Beside a soldering iron, a thin steel tube leads solder wire to the tip, and this piece holds the tube on a rod. The datum is the iron's point, with z up along the iron and y sideways. The rod is 6 mm thick, parallel to z at x = -25, y = -20, and ends at z = 44. The tube is 4 mm thick, lies in the plane y = 0, passes through x = -2, z = 1 and leans 55 degrees from z toward -x. It may be held from 34 mm along its line. The iron's hot sleeve is 15 mm thick up to z = 58. The wire pushes with at most 15 N, where it crushes. Both tube and rod must be adjustable. Sixty are needed a year.

Two round bars cross at 55 degrees, 20 mm apart, and each must be freed and set on its own. One milled aluminium block does this with two bores: 6.1 mm, 10 mm deep, for the rod, and 4.1 mm, 14 mm long, for the tube. An M3 set screw from either side locks each bar, so aiming one leaves the other alone.

The wire's push tries to turn the block on its rod: 15 N x sin 55° x 20 mm = 0.25 N m, or 82 N at the rod's surface. With friction of 0.15 on two sides the screw must press with 270 N. An M3 screw tightened to 0.5 N m gives about 800 N.

The outline is a leaning five-sided shape, cut from one side through 35 mm. It stays 11.5 mm from the hot sleeve. It is tumbled and anodised.

The part in OpenSCAD (millimetres):

```openscad
// Needle clamp.

$fn = 96;

ROD_FOOT = 44;
NEEDLE_AIM = [-2, 0, 1];
NEEDLE_TILT = -55;
NEEDLE_ROD = [-25, -20];
NEEDLE_GRIP = [39, 53];
eps = 0.01;

x = NEEDLE_ROD[0];
y = NEEDLE_ROD[1];
near = NEEDLE_GRIP[0];
far = NEEDLE_GRIP[1];

// A point of the needle's frame, as x and z in the iron's.
function on_needle(along, across) = [
    NEEDLE_AIM[0] + along * sin(NEEDLE_TILT) + across * cos(NEEDLE_TILT),
    NEEDLE_AIM[2] + along * cos(NEEDLE_TILT) - across * sin(NEEDLE_TILT)
];

mouth = on_needle(far, 0);
grip = on_needle((near + far) / 2, 0);

// Hole of full diameter to the depth, down from the origin; it ends in the drill's point.
module drilled_blind(d, depth) {
    rotate_extrude()
        polygon([[0, eps], [d / 2, eps], [d / 2, -depth], [0, -depth - 0.3 * d]]);
}

// Tapped hole at its full thread diameter, up from the origin.
module tapped_through(size, through) {
    translate([0, 0, -eps])
        cylinder(d = size, h = through + eps);
}

module needle_clamp() {
    difference() {
        translate([0, 7, 0])
            rotate([90, 0, 0])
                linear_extrude(7 - (y - 8))
                    polygon([
                        on_needle(far, -6),
                        on_needle(near, -6),
                        on_needle(near, 26),
                        [x + 6, ROD_FOOT + 10],
                        [x - 4.6, ROD_FOOT + 10]
                    ]);

        // rod
        translate([x, y, ROD_FOOT + 10])
            drilled_blind(6.1, 10);

        // needle
        translate([mouth[0], 0, mouth[1]])
            rotate([0, NEEDLE_TILT + 180, 0])
                cylinder(d = 4.1, h = far - near + eps);

        // clamping screws
        translate([x, y - 8, ROD_FOOT + 5])
            rotate([-90, 0, 0])
                tapped_through(3, 5.5);
        translate([grip[0], 7, grip[1]])
            rotate([90, 0, 0])
                tapped_through(3, 5.8);
    }
}

needle_clamp();
```
